A child, or at times an adult of 115 kg leaning back with some 600 N, rests against this pad in a ride's cockpit. Heights are from the cushion's top, depths from the flat wall behind.

The pad goes on a plywood board 216 mm wide and 12 thick, from 22 to 334 mm up. Four screws with 11.8 mm heads hold the board, at ±85 mm across and 102 and 214 mm up. The pad is glued to the board, and must come off to reach them. The wall is 442 mm wide up to 262 mm; above that a hood leaves a recess 260 mm wide, whose floor lies 4 mm further back. A head pad begins 386 mm up, and the seat's rear ledge lies 39 mm below the datum and ends at the cushion's back, 60 mm from the wall. A 1 mm cloth cover goes over the pad. 200 a year.

The room narrows from 442 to 260 mm at the hood, and the shape follows it. A middle panel 254 mm wide runs up into the recess, and a bolster on each side stops just below the hood. Together they are 432 mm wide, which leaves space for the cover.

The bolsters stand 55 mm deep and the middle 43. That step of 12 mm steadies a child's back, but it is too low to hold a rider sideways, which is left to the harness. An adult is wider than the 214 mm between the bolsters, and leans on them. Three cross grooves, 10 mm deep, give the cover its seams.

Foam moulded to shape suits this better than cut block, because the back needs a pocket for the board, 12 mm deep, and four round hollows, 5 mm deeper, for the screw heads. The pad then lies flat on the wall up to the hood, and in front of the recess the board alone backs it. There are 31 mm of foam over the board and 21 at the grooves. The pocket also locates the pad, so it goes back in the same place after service. The glue must be one that stays tacky and peels, as a hard one would tear the foam when the pad comes off.

The model, in build123d:

```python
"""Backrest. y is the height above the floor, with the cushion's top at 928; z runs from the wall toward the rider."""

import math
from functools import cache
from build123d import *

Z = Vector(0, 0, 1)
SIDES = (1, -1)
CUT = Mode.SUBTRACT
KEEP = Mode.INTERSECT
VINYL = 1
SEAT_HALF = 218
BOARD = 12
RIB_Z, RIB_HALF = (912, 1040, 1122, 1200, 1282), 128  # heights of a line 1 below the bolsters and 16 below the middle panel, of the three seams and of the top; half the middle panel's width, with its cover


def grid(du, dv, centre=(0, 0)):
    return [(centre[0] + a * du / 2, centre[1] + b * dv / 2) for a in SIDES for b in SIDES]


def box(u0, u1, v0, v1, r=0):
    return [(u0, v0, r), (u1, v0, r), (u1, v1, r), (u0, v1, r)]


def disc(centre, r):
    return box(centre[0] - r, centre[0] + r, centre[1] - r, centre[1] + r, r)


def outline(points, inset=0.0):
    """The face inside a polygon of (u, v, corner radius), drawn in all round by inset."""
    if sum(a[0] * b[1] - a[1] * b[0] for a, b in zip(points, points[1:] + points[:1])) < 0:
        points = points[::-1]
    corners, count = [Vector(u, v) for u, v, _ in points], len(points)
    sides = [corners[(k + 1) % count] - corners[k] for k in range(count)]
    ways = [s.normalized() for s in sides]
    turns = [math.atan2(ways[k - 1].cross(ways[k]).Z, ways[k - 1].dot(ways[k])) for k in range(count)]
    wanted = [points[k][2] * math.tan(abs(turns[k]) / 2) for k in range(count)]
    room = [min(1, sides[k].length / max(wanted[k] + wanted[(k + 1) % count], 1e-9)) for k in range(count)]
    runs = []
    for k in range(count):
        reach, before, after = wanted[k] * min(room[k - 1], room[k]), Z.cross(ways[k - 1]), Z.cross(ways[k])
        radius, inward = reach / math.tan(turns[k] / 2), (before + after).normalized()
        if reach and (radius - inset) * radius > 0.01:
            centre = corners[k] - ways[k - 1] * reach + before * radius
            runs.append([centre - way * (radius - inset) for way in (before, inward, after)])
        else:
            runs.append([corners[k] + inward * (inset / math.cos(turns[k] / 2))])
    edges = []
    for run, following in zip(runs, runs[1:] + runs[:1]):
        if len(run) == 3:
            edges.append(Edge.make_three_point_arc(*run))
        if (following[0] - run[-1]).length > 1e-4:
            edges.append(Edge.make_line(run[-1], following[0]))
    return Face(Wire(edges)).clean()


def slab(points, start, end, edge=0, w=0, plane=Plane.YZ):
    """An outline on the plane, from start to end across it, with rounded edges; w: the face that far inside."""
    with BuildPart() as body:
        with BuildSketch(plane.offset(start + w)):
            add(outline(points, w))
        extrude(amount=end - start - 2 * w)
        if edge > w:
            rims = body.edges().group_by(Axis(plane.origin, plane.z_dir))
            fillet(rims[0] + rims[-1], edge - w)
    return body.part


def joined(bodies, less=(), within=None):
    with BuildPart() as body:
        for one in bodies:
            add(one)
        if within:
            add(within, mode=KEEP)
        for one in less:
            add(one, mode=CUT)
    return body.part


def blended(bodies, radius):
    """Joined, with a fillet in the creases where each meets those before it."""
    with BuildPart() as body:
        add(bodies[0])
        for one in bodies[1:]:
            add(one)
            fillet(body.edges(Select.NEW), radius)
    return body.part


def above(body, z=0):
    with BuildPart() as upper:
        add(body)
        split(bisect_by=Plane.XY.offset(z))
    return upper.part


BACKREST_SCREWS = grid(170, 112, (0, 1086))
BACKREST_BOARD = box(-108, 108, 950, 1262, 20)
TUCK = 2


def quilted(foot, seams, top, high, deep):
    """The side view of a pad with seams across it."""
    face = [point for seam in seams for point in ((seam - 1.5 * deep, high, 20), (seam, high - deep, TUCK), (seam + 1.5 * deep, high, 20))]
    return [(foot, -30, 16), (foot, high, 16), *face, (top, high, 16), (top, -30, 16)]


@cache
def backrest_skin(w):
    ribs = slab(quilted(RIB_Z[0] + 16, RIB_Z[1:-1], RIB_Z[-1], 44, 10), -RIB_HALF, RIB_HALF, 12, w)
    bolsters = [slab(box(*sorted((side * (RIB_HALF - 22), side * (SEAT_HALF - 1))), RIB_Z[0] + 1, 1176, 28), -60, 56, 22, w, Plane.XY) for side in SIDES]
    return blended([ribs, *bolsters], TUCK + w)


skin = backrest_skin
board = BACKREST_BOARD
screws = BACKREST_SCREWS
rim = 0

heads = [slab(disc(at, 7), 0, BOARD + 5, plane=Plane.XY) for at in screws]

result = joined([above(skin(VINYL), rim)], [slab(board, -1, BOARD, plane=Plane.XY), *heads])
```
